This part closes the underside of a regulator's circuit pocket and passes the circuit's heat, about 1.1 W, to an alternator's cooling air at up to 100 °C. The pocket's opening is 22 × 30.5 mm with 0.8 mm corner radii; a circuit board of 21.6 × 30.1 mm is bonded centrally to the inner face through 0.1 mm of insulating glue, and liquid resin is later poured in from above, so the opening must be tight. The housing takes the part in a recess of 24.4 × 32.9 mm round the opening, 2 mm deep with 1.5 mm corner radii; the part can be up to 2.5 mm thick, the air removes about 50 W/m²K, weight should stay low, and 100,000 a year are wanted.

A flat plate is enough here. At 24 × 32.5 mm it has 780 mm² in the air, so 1.1 W warms it by 1.1 / (50 × 0.00078) = 28 K, and fins would only add cost.

It overlaps the pocket's opening by 1 mm on every side. That gives a ledge to glue on, which keeps the resin in.

I choose aluminium 5052-H32, 2 mm thick, to spread the heat from the few hot parts over the whole plate. It weighs 1.56 cm³ × 2.7 = 4.2 g; copper would weigh 13.9 g. The plate is blanked from strip and tumbled, so that no burr at its edge holds it off the ledge. The corners have a 1.5 mm radius, which suits the punch.

The model, in OpenSCAD:

```openscad
// Heat sink.

$fn = 96;

POCKET_W = 22;
POCKET_L = 30.5;
SINK_T = 2;
SINK_LAP = 1;
SINK_R = 1.5;

translate([POCKET_W / 2, POCKET_L / 2, 0])
    linear_extrude(SINK_T)
        offset(r = SINK_R)
            offset(delta = -SINK_R)
                square([POCKET_W + 2 * SINK_LAP, POCKET_L + 2 * SINK_LAP], center = true);
```
